- Holds a motion detector in the open end of a spoke and closes that end against drips.
- Datum: the spoke's end face, z = 0, outward positive. The spoke is a steel tube, 18 × 12 mm outside and 15 × 9 inside.
- Detector: a domed lens, 10 mm across and 8 high, on a stem of 6.5 mm diameter and 16 mm length. Its cable's plug is 9.3 mm across corners.
- To each side stands a foam bumper. Its nearest edge is an arc of 18 mm radius, centred 33.5 mm to the side at z = 0.5.
- The lens must see at least 70° to each side past the bumpers, yet stay behind the line that touches both, at z = 18.5.
- A technician pulls detector and holder out by hand, with no tool.
- UV-C light and wet disinfectant. 1,200 a year.

The lens height settles this piece. With a 6 mm flange the middle of the lens sits at about z = 10 and sees some 74° past each bumper. A 2 mm flange would cut that to about 67°. The lens top reaches z = 14, still 4.5 mm behind the bumpers' line.

Silicone stands the light and the disinfectant, and stretches enough to pass over the 9.3 mm plug. The bore is 6.1 mm, so it grips the 6.5 mm stem.

The body is 14.8 × 8.8 mm and 24 mm long, slightly loose in the tube. Three ribs of 15.8 × 9.3 mm do the gripping and sealing. A body that was tight over its whole length would be hard to push in and pull out.

The flange repeats the tube's outline of 18 × 12 mm, so no ledge catches a cloth. The mould parts under the flange.

The part in CadQuery (millimetres):

```python
"""Detector bung. Its ribs grip in a spoke; it is stretched over the detector's plug, and is drawn out with it."""

import cadquery as cq

RING_TUBE = 18
SPOKE_W = 12
SPOKE_WALL = 1.5
SPOKE_R = 2.5
BUNG_FLANGE = 6
BUNG_L = 24
BUNG_RIBS = (3, 12, 18)
BUNG_GRIP = (0.8, 0.3)
DETECTOR_STEM = 6.5
STRETCH = 0.4

high, wide = RING_TUBE - 2 * SPOKE_WALL, SPOKE_W - 2 * SPOKE_WALL

flange = cq.Workplane("XY").rect(RING_TUBE, SPOKE_W).extrude(BUNG_FLANGE).edges("|Z").fillet(SPOKE_R)
plug = (
    cq.Workplane("XY")
    .rect(high - 0.2, wide - 0.2)
    .extrude(-BUNG_L)
    .edges("|Z")
    .fillet(1)
    .faces("<Z")
    .edges()
    .chamfer(0.5)
)
bung = flange.union(plug)
for z in BUNG_RIBS:
    rib = (
        cq.Workplane("XY", origin=(0, 0, -z))
        .rect(high + BUNG_GRIP[0], wide + BUNG_GRIP[1])
        .extrude(-1.5)
        .edges("|Z")
        .fillet(1)
    )
    bung = bung.union(rib)

result = bung.faces(">Z").workplane(origin=(0, 0, BUNG_FLANGE)).hole(DETECTOR_STEM - STRETCH)
```
